Please draw a cover for the clear light guide beside each port. It keeps stray light in and the guide on the board. Heights are from the board's top, lengths from its bracket end, widths from the guide's middle plane. The guide is 1.8 mm thick, 11.9 mm high and reaches 19.4 mm in; its noses go forward into the bracket, whose inner face is 1.04 mm outside the board's end. The board is 1.57 mm thick and has two 1.4 mm holes for this part, seen from the bracket with the board's top up: 4.6 mm in and 1.8 mm to the right, and 20.6 mm in and 1.8 mm to the left. Above the board, neighbours leave 2.9 mm on either side. Nothing may rise above 14.47 mm or hang more than 2.67 mm below the board. It sits in 55 °C air, must be V0 rated and is never taken off. Yearly need: 200,000.

A cover that never comes off needs no clips or screws. I mould it in white, opaque V0 PBT with two pegs, and heat-stake them under the board into heads 2.4 mm across and 0.5 mm high.

It is a hood with 0.8 mm walls, open underneath for the board and in front for the noses. Inside it is 2.3 mm wide at the foot and 12.1 mm high, so the guide has 0.2 mm above it and cannot lift out. Outside it stands 12.9 mm high. The sides have half a degree of draft.

The pegs are 1.2 mm thick, more than a wall can carry, so the lowest 1.5 mm widens to 5 mm and gives them a full root. The front edge leans back 3 degrees, so that the mould's core can shut off against it. At the board it comes within 0.14 mm of the bracket, and the gap grows towards the top.

The model, in CadQuery:

```python
"""Pipe cover. The cover as staked, or as moulded, with the heads' plastic still in its straight pegs."""

import cadquery as cq

BOARD_T = 1.57
COVER_XS, COVER_W, COVER_H, COVER_WALL, COVER_R = (-0.9, 22.4), 3.9, 12.9, 0.8, 0.9
FOOT_W, FOOT_H, COVER_INNER_R, DRAFT, SHUT_OFF = 5, 1.5, 0.2, 0.5, 3
COVER_PEGS, COVER_PEG_HOLE = [(4.6, -1.8), (20.6, 1.8)], 1.4
PEG_PLAY, STAKE_D, STAKE_H = 0.2, 2.4, 0.5  # the cover's pegs are heat-staked under the board


def cover_block(inset):
    """The cover's drafted outside, or with inset = its wall, the room inside it; the front leans back."""
    front, rear = COVER_XS
    block = (
        cq.Workplane("XY")
        .moveTo((front - 1 + rear - inset) / 2, 0)
        .rect(rear - inset - front + 1, COVER_W - 2 * inset)
        .extrude(COVER_H - inset, taper=DRAFT)
    )
    if inset:
        block = (
            block.edges()
            .filter(lambda e: e.Center().z > 0.01 and e.Center().x > front)
            .fillet(COVER_INNER_R)
        )
    else:
        foot = (
            cq.Workplane("XY")
            .moveTo((front - 1 + rear) / 2, 0)
            .rect(rear - front + 1, FOOT_W)
            .extrude(FOOT_H, taper=DRAFT)
        )
        block = (
            block.faces(">Z").edges("|X").fillet(COVER_R)
            .union(foot)
            .edges("|X")
            .filter(lambda e: abs(e.Center().z - FOOT_H) < 0.01 and abs(e.Center().y) < COVER_W / 2)
            .fillet(COVER_INNER_R)
        )
    shut_off = (
        cq.Workplane("XY")
        .box(5, 2 * FOOT_W, 3 * COVER_H)
        .translate((-2.5, 0, 0))
        .rotate((0, 0, 0), (0, 1, 0), SHUT_OFF)
        .translate((front, 0, 0))
    )
    return block.cut(shut_off)


staked = True

peg_d = COVER_PEG_HOLE - PEG_PLAY
end_d, end_h = (STAKE_D, STAKE_H) if staked else (peg_d, STAKE_H * (STAKE_D / peg_d) ** 2)

under_board = cq.Workplane("XY", origin=(0, 0, -BOARD_T)).pushPoints(COVER_PEGS)
pegs = under_board.circle(peg_d / 2).extrude(BOARD_T, combine=False)
ends = under_board.circle(end_d / 2).extrude(-end_h, combine=False)

result = (
    cover_block(0)
    .cut(cover_block(COVER_WALL))
    .union(pegs)
    .union(ends)
    .edges("<Z")
    .chamfer(0.2)
)
```
